An injection mould is centred on the press's fixed platen by this part, which also holds the gate insert and sprue bush in place. Heights are from the floor of its seat, toward the platen.
- Seat in the mould plate: 90 mm across, 6 mm deep, with four M5 threads at ±33 mm across and ±19 mm up from the axis.
- A flat 5 mm insulating sheet with a 60.5 mm hole covers the plate. The platen's face is at 11 mm.
- Platen bore: 60 H7, to be entered by 4 to 10 mm.
- The insert's collar, 63.8 mm across, ends level with the floor. Its 42 mm neck rises to 3.8 mm, and inside that the 33.9 mm bush rises to 4.0 mm.
- Melt pushes both outward with π/4 × 34² × 40 N/mm² = 36 kN.
- The nozzle, with a tip radius of 10 mm, passes through on the axis to the bush.
- Yearly need: 40.

Two jobs set the shape: a spigot centres the mould, and a flange passes the melt's thrust to the platen. All faces are round, so it is turned from C45 bar; nothing slides on it in use, and it needs no hardening.

The spigot is 59.95 mm across, an easy fit in 60 H7. At 18 mm overall it enters the platen by 18 − 11 = 7 mm, the middle of the range.

The 6 mm flange fills the seat, so that the sheet can lie flat over it. A plain 0.5 mm root round the spigot would be 59.95 + 2 × 0.5 = 60.95 mm across at the flange, wider than the sheet's 60.5 mm hole, and would lift the hole's sharp edge by 0.05 mm, or more if the sheet sat off centre. So the spigot's foot has a relief 0.5 mm deep and 2 mm wide, whose root is no wider than the spigot and clears the hole wherever the sheet sits. The relief ends at 8 mm, within the sheet, and takes nothing from the 7 mm in the platen. The insert's collar is wider than the platen's bore, so part of its thrust goes straight through. Even if all 36 kN sheared the flange round the spigot, that is 36,300 / (π × 60 × 6) = 32 N/mm².

A recess 42.4 mm wide and 4 mm deep clears the insert's neck and bears on the bush. The 26 mm hole is smaller than the bush, so it traps it, and then flares to 55 mm to give the nozzle's body room. Four countersinks, 11.6 mm wide, sink the M5 heads below the face.

The model, in CadQuery:

```python
"""Locating ring."""

import cadquery as cq


def corners(u, v):
    return [(u, v), (-u, v), (-u, -v), (u, -v)]


EDGE = 0.4
ROOT = 0.5
COVER_D = 90
LOCATING_SCREWS = corners(33, 19)

flange_r = (COVER_D - 0.05) / 2
spigot_r = 59.95 / 2
relief_r = spigot_r - ROOT  # keeps the root clear of the insulating sheet's hole
recess_r = 42.4 / 2
bore_r = 26 / 2

# Square edges are chamfered and roots rounded.
result = (
    cq.Workplane("XZ")
    .moveTo(recess_r + EDGE, 0)
    .lineTo(flange_r - EDGE, 0)
    .lineTo(flange_r, EDGE)
    .lineTo(flange_r, 6 - EDGE)
    .lineTo(flange_r - EDGE, 6)
    .lineTo(spigot_r, 6)
    .tangentArcPoint((relief_r, 6 + ROOT), relative=False)
    .lineTo(relief_r, 8 - ROOT)
    .lineTo(spigot_r, 8)
    .lineTo(spigot_r, 18 - EDGE)
    .lineTo(spigot_r - EDGE, 18)
    .lineTo(55 / 2, 18)
    .lineTo(bore_r, 6)
    .lineTo(bore_r, 4 + EDGE)
    .lineTo(bore_r + EDGE, 4)
    .lineTo(recess_r - ROOT, 4)
    .tangentArcPoint((recess_r, 4 - ROOT), relative=False)
    .lineTo(recess_r, EDGE)
    .close()
    .revolve(360, (0, 0), (0, 1))
)

# screws
result = (
    result.copyWorkplane(cq.Workplane("XY", origin=(0, 0, 6)))
    .pushPoints(LOCATING_SCREWS)
    .cskHole(5.5, 11.6, 90)
)
```
